This piece joins a servo motor's stator to its rear shield and surrounds winding head and brake. Datum: its front face and the shaft axis; x right and y up, seen from the rear.

- Front: the stator's round end, 63.96 mm across and 2.5 long, with a 5 mm pin standing out 4 mm at (19.6, -30.7).
- Rear, at 51 mm: a spigot 61.95 across and 2.5 long, four self-sealing M3 screws at (±19, ±29) reaching 5.5 mm in, their heads inside the motor, and a 3 mm dowel at (32.1, 13).
- Inside: parts up to 61 mm across.
- Four M4 tie screws on an 80 mm circle at 45°. Their 7 mm heads seat 27 mm behind the front face, go in from the rear and pull 3 kN each.
- Outside: flush with a 72 mm square, 92 over corners. The left side takes a plate on two 2 mm rivets, 15.5 mm back, at y = ±22.

Coolant must stay out at both joints. 5,000 a year.

Two coaxial seats, deep screw pockets and a hollow body at 5,000 a year suit die casting in A380. Both seats are then bored in one chucking: 64 mm for the stator and 62 mm for the spigot. Each has a counterbore 0.8 mm deep for an O-ring of 1 mm cord. The M3 screws stand outside the rear ring, and the points of their drilled holes break about 0.1 mm into the cored holes beside the corners. Only their self-sealing heads keep coolant out there, so plain screws must not replace them.

The tie screws lie outside those rings, so their 4.5 mm holes need no seal. Their pockets are 11.2 mm wide at the mouth and open to the corners. A head presses with 3,000 N / 22.6 mm² = 133 MPa, below the roughly 160 MPa at which A380 yields, so 3 kN is near the limit.

Solid corners would cast with pores. They are cored from the front, which leaves 2.6 to 3.9 mm of wall at the flats and 4 mm under the heads. The outside has 0.7° of draft behind a parting line 2 mm from the front. The rivet holes are blind, 3 mm deep.

The part in build123d (millimetres):

```python
"""Rear housing."""

from functools import cache
from math import cos, radians, sin, tan
from build123d import *

SIDE, CORNER_D, CORNER_R, CORNER_CHAMFER = 72, 92, 2, 1
HALF = SIDE / 2
SHIELD_L = 19
FRONT_L = 32
STACK_L = 82
REAR_L = 51
FRONT_AT = SHIELD_L
STACK_AT = FRONT_AT + FRONT_L
REAR_AT = STACK_AT + STACK_L
STOCK = 0.5
DRAFT_LONG, DRAFT, DRAFT_SHORT, DRAFT_POCKET = 0.7, 1.3, 2, 3
PITCH = {2.5: 0.45, 3: 0.5, 4: 0.7, 5: 0.8}
CLEARANCE = {2.5: 2.7, 3: 3.4, 4: 4.5, 5: 5.3}
DRILL_POINT = 140
RING_ROOM_W = 1.3
RING_ROOM_H = 0.8
DOWEL_IN = 3.5
DOWEL_HOLE_D = 2.99
LUG_Z = 21
REAR_PARTING = 2
TIE_PCD, TIE_L, TIE_POCKET_W = 80, 120, 11.2
TIE_SEAT_Z = FRONT_AT + LUG_Z + TIE_L - REAR_AT
REAR_ROOM_D = 63.2
CORNER_ROOM, TIE_FLOOR_T = (17.5, 32.4), 4
LOBE_X, LOBE_Y, LOBE_CORE_D, REAR_LOBE_Z = 30.7, 19.6, 5, 43  # cored holes beside each corner
REGISTER_D = 64
REGISTER_DEPTH = 2.8
STACK_PIN_D = 5
STACK_PIN_OUT = 4
REAR_PILOT_D = 62
PLATE_Z = 15.5
RIVET_SPAN = 44
RIVET_D = 2
RIVET_L = 3
JOINT_SCREW_X, JOINT_SCREW_Y = 19, 29


def polar(r, angle):
    return r * cos(radians(angle)), r * sin(radians(angle))


def bolt_circle(pcd, count, start):
    return [polar(pcd / 2, start + 360 * k / count) for k in range(count)]


def corners(x, y, middle=(0, 0)):
    return [(middle[0] + i * x, middle[1] + j * y) for i, j in ((1, 1), (-1, 1), (-1, -1), (1, -1))]


def lean(length, angle):
    return length * tan(radians(angle))


TIE_HOLES = bolt_circle(TIE_PCD, 4, 45)
JOINT_HOLES = corners(JOINT_SCREW_X, JOINT_SCREW_Y)
LOBE_CORES = corners(LOBE_X, LOBE_Y) + corners(LOBE_Y, LOBE_X)
STACK_PIN = LOBE_CORES[-1]
REAR_DOWEL = polar(34.6, 22)
THREAD_L = {2.5: 4, 3: 6.5, 4: 12}  # depth that each tap goes to
PLATE_SEAT = Pos(-HALF + lean(PLATE_Z - REAR_PARTING, DRAFT_LONG), 0, PLATE_Z) * Rot(0, DRAFT_LONG - 90, 0)


def half_section(points, rounds=None):
    """The section through (radius, z) points, to revolve; rounds gives the radius at a point's index."""
    with BuildSketch(Plane.XZ) as sketch:
        with BuildLine():
            Polyline(*points, close=True)
        make_face()
        for index, radius in (rounds or {}).items():
            fillet(sketch.vertices().sort_by_distance((*points[index], 0))[0], radius)
    return sketch.sketch


def ring_section(bore, outside, start, end, radius=0):
    points = [(bore / 2, start), (outside / 2, start), (outside / 2, end), (bore / 2, end)]
    return half_section(points, dict.fromkeys(range(4), radius) if radius else None)


def to_axis(contour):
    """The section between a turned contour and the axis."""
    return half_section([(0, contour[0][1]), *contour, (0, contour[-1][1])])


def to_outside(contour):
    """The section of all that lies outside a turned contour."""
    return half_section([(SIDE, contour[0][1]), *contour, (SIDE, contour[-1][1])])


def drafted(sketch, start, end, angle):
    """A prism that has the sketch's outline at the height start, and narrows toward end."""
    base = Plane((0, 0, start), z_dir=(0, 0, end - start))
    with BuildPart() as prism:
        extrude(Pos(0, 0, start) * sketch, abs(end - start), dir=base.z_dir)
        draft(prism.faces().filter_by(Plane.XY, reverse=True), base, angle)
    return prism.part


def drilled(d, depth):
    """A blind hole from the origin along -z, with the drill's point."""
    with BuildPart() as hole:
        revolve(half_section([(0, 0), (d / 2, 0), (d / 2, -depth), (0, -depth - lean(d / 2, 90 - DRILL_POINT / 2))]), Axis.Z)
    return hole.part


def cored(d, depth, angle=DRAFT_SHORT):
    """A cast blind hole from the origin along -z, with its draft."""
    with BuildPart() as hole:
        revolve(half_section([(0, 0), (d / 2, 0), (d / 2 - lean(depth, angle), -depth), (0, -depth)], {2: 0.8}), Axis.Z)
    return hole.part


def pocket(sketch, start, end, angle):
    """A drafted pocket with a rounded floor."""
    with BuildPart() as room:
        add(drafted(sketch, start, end, angle))
        fillet(edges_at(room, end), 0.8)
    return room.part


def tap_drill(size, depth):
    """Diameter and depth of the hole under a thread."""
    return size - PITCH[size], depth + 3 * PITCH[size]


def tapped(size, depth=None):
    depth = depth or THREAD_L[size]
    with BuildPart() as hole:
        add(drilled(*tap_drill(size, depth)))
        Cylinder(size / 2, depth, align=(Align.CENTER, Align.CENTER, Align.MAX))
    return hole.part


def facing_front(points, z=0):
    return [Location((x, y, z), (180, 0, 0)) for x, y in points]


def facing_rear(points, z):
    return [Pos(x, y, z) for x, y in points]


def circles(points, d):
    with BuildSketch() as sketch:
        with Locations(*points):
            Circle(d / 2)
    return sketch.sketch


def edges_at(part, z):
    return part.edges().filter_by(lambda e: all(abs((e @ t).Z - z) < 1e-4 for t in (0, 0.5, 1)))


def frame_outline():
    with BuildSketch() as sketch:
        Rectangle(SIDE, SIDE)
        Circle(CORNER_D / 2, mode=Mode.INTERSECT)
        fillet(sketch.vertices(), CORNER_R)
    return sketch.sketch


def corner_room():
    """The cored corner round a tie screw; it lies outside the O-ring, walled off from the bore."""
    near, far = CORNER_ROOM
    return rounded([(far, near, 1.6), (far, far, 5.5), (near, far, 1.6)])


def rounded(outline):
    """A sketch from corners (x, y) or (x, y, radius)."""
    with BuildSketch() as sketch:
        Polygon(*[p[:2] for p in outline], align=None)
        for x, y, radius in (p for p in outline if len(p) == 3):
            fillet(sketch.vertices().sort_by_distance((x, y, 0))[0], radius)
    return sketch.sketch


def seal_room(pilot_d, face, way):
    """The counterbore for an O-ring at the mouth of a pilot bore; way points into the piece."""
    r, floor = pilot_d / 2, face + way * RING_ROOM_H
    return [(r + RING_ROOM_W, face - way), (r + RING_ROOM_W, floor), (r + 0.3, floor), (r, floor + way * 0.3)]


def register_bore(face, way):
    """The seat of a housing on the round end of the stack, with its O-ring; way points into the piece."""
    return [*seal_room(REGISTER_D, face, way), (REGISTER_D / 2, face + way * REGISTER_DEPTH)]


def corner_chamfer(face, way):
    """The turned edge where the four corners meet a face; way points into the piece."""
    start = CORNER_D / 2 - CORNER_CHAMFER
    return [(start - 0.5, face - way * 0.5), (start + 1.5, face + way * 1.5)]


REAR_BORE = [*register_bore(0, 1), (REAR_PILOT_D / 2, REGISTER_DEPTH), (REAR_PILOT_D / 2, REAR_L)]


@cache
def cast_rear_housing():
    end, room_r = REAR_L + STOCK, REAR_ROOM_D / 2
    with BuildPart() as casting:
        add(drafted(frame_outline(), REAR_PARTING, -STOCK, 2 * DRAFT_POCKET))
        add(drafted(frame_outline(), REAR_PARTING, end, DRAFT_LONG))
        # Pockets for the tie screws' heads, open to the corners
        with BuildSketch(mode=Mode.PRIVATE) as head_room:
            SlotCenterPoint((CORNER_D / 2, 0), (TIE_PCD / 2, 0), TIE_POCKET_W)
        with PolarLocations(0, 4, 45):
            add(pocket(head_room.sketch, end, TIE_SEAT_Z, DRAFT_SHORT), mode=Mode.SUBTRACT)
        # The room for winding head and brake; cored corners keep its wall even
        revolve(to_axis([(room_r, -STOCK), (room_r - lean(REAR_L, DRAFT), end)]), Axis.Z, mode=Mode.SUBTRACT)
        with PolarLocations(0, 4):
            add(pocket(corner_room(), -STOCK, TIE_SEAT_Z - TIE_FLOOR_T, DRAFT), mode=Mode.SUBTRACT)
        with Locations(facing_front(LOBE_CORES, -STOCK)):
            add(cored(LOBE_CORE_D, REAR_LOBE_Z + STOCK, DRAFT), mode=Mode.SUBTRACT)
    return casting.part


with BuildPart() as housing:
    add(cast_rear_housing())
    revolve(ring_section(0, 2 * SIDE, 0, REAR_L), Axis.Z, mode=Mode.INTERSECT)
    for contour in (REAR_BORE, seal_room(REAR_PILOT_D, REAR_L, -1)):
        revolve(to_axis(contour), Axis.Z, mode=Mode.SUBTRACT)
    revolve(to_outside(corner_chamfer(0, 1)), Axis.Z, mode=Mode.SUBTRACT)
    extrude(circles(TIE_HOLES, CLEARANCE[4]), REAR_L, mode=Mode.SUBTRACT)
    with Locations(facing_rear(JOINT_HOLES, REAR_L)):
        add(tapped(3), mode=Mode.SUBTRACT)
    with Locations(facing_front([STACK_PIN])):
        add(drilled(STACK_PIN_D, STACK_PIN_OUT + 1), mode=Mode.SUBTRACT)
    with Locations(facing_rear([REAR_DOWEL], REAR_L)):
        add(drilled(DOWEL_HOLE_D, DOWEL_IN + 1), mode=Mode.SUBTRACT)
    with Locations(PLATE_SEAT), GridLocations(0, RIVET_SPAN, 1, 2):
        add(drilled(RIVET_D, RIVET_L), mode=Mode.SUBTRACT)

result = housing.part
```
